The upper idler of a track belt runs on an axle whose two ends stick out of a rail. This part holds the end on the rail's inner face and sets the belt tension there.

Take the axle's middle position on that face as the origin, with y up along the rail.

- Axle: 10 mm in diameter, projecting 10 mm from the face. It moves ±4 mm in y.
- The axle end has an M5 cross thread along y, 5.5 mm from the face.
- At y = −46 an M5 bolt comes through the rail from the far side. Its end reaches 12.5 mm past the face.
- The belt pulls this axle end down with up to 1,860 N.
- Tension must be adjustable from above with a hex key, and must hold under vibration.
- Rain and grit reach it.

Each truck has two, so 2,000 a year.

The belt's pull must go from the axle into the rail, with a fine adjustment between them. A screw from above does both: its head rests on this block, and its thread draws the axle up. A nylon patch on its thread keeps the setting under vibration.

I mill the block from 6061-T6 flat bar, 25 mm wide and 13 mm thick, with round ends. The top is cut flat at y = 18.5 as a seat for the M5 screw's head, and a 5.5 mm hole leads down to the axle. The axle end sits in a blind slot, 10.2 × 18.2 mm and 10.5 mm deep. The slot allows the ±4 mm of travel, and 2.5 mm of metal covers it against grit.

At y = −46 the block is tapped M5 through its full thickness, so the cross bolt needs no nut; thread lock keeps it from working loose. That bolt takes the 1,860 N: 1,860 / 14.2 mm² = 131 MPa in shear, even without friction. The axle in its slot keeps the block from turning.

The part in CadQuery (millimetres):

```python
"""Inner tensioner."""

import cadquery as cq

TENSION_L, TENSION_W, TENSION_T, TENSION_TOP, TENSION_BOLT, TENSION_TRAVEL = 76, 25, 13, 20, -46, 4
TENSION_SCREW_Z = 5.5
TENSION_FLAT = 1.5
TENSION_POCKET = 10.5
JOURNAL_D = 10
SCREW_D, BOLT_D = 5.5, 5

AXLE_SLOT = (JOURNAL_D + 0.2, JOURNAL_D + 0.2 + 2 * TENSION_TRAVEL)
TENSION_SEAT = TENSION_TOP - TENSION_FLAT

# Round-ended body, cut flat at the screw seat
seat_cut = (
    cq.Workplane("XY", origin=(0, TENSION_SEAT, 0))
    .box(TENSION_W, 10, TENSION_T, centered=(True, False, False))
)
tensioner = (
    cq.Workplane("XY")
    .center(0, TENSION_TOP - TENSION_L / 2)
    .slot2D(TENSION_L, TENSION_W, 90)
    .extrude(TENSION_T)
    .cut(seat_cut)
    .faces(">Z")
    .edges()
    .chamfer(0.4)
)

# Blind pocket for the axle
axle_slot = cq.Workplane("XY").slot2D(AXLE_SLOT[1], AXLE_SLOT[0], 90).extrude(TENSION_POCKET)

# Tension screw, from the seat into the pocket
screw_hole = (
    cq.Workplane("XZ", origin=(0, TENSION_SEAT, TENSION_SCREW_Z))
    .circle(SCREW_D / 2)
    .extrude(TENSION_SEAT - AXLE_SLOT[1] / 2 + 3)
)

# Tapped bolt hole, at its thread diameter
bolt_hole = cq.Workplane("XY").center(0, TENSION_BOLT).circle(BOLT_D / 2).extrude(TENSION_T)

result = tensioner.cut(axle_slot).cut(screw_hole).cut(bolt_hole)
```
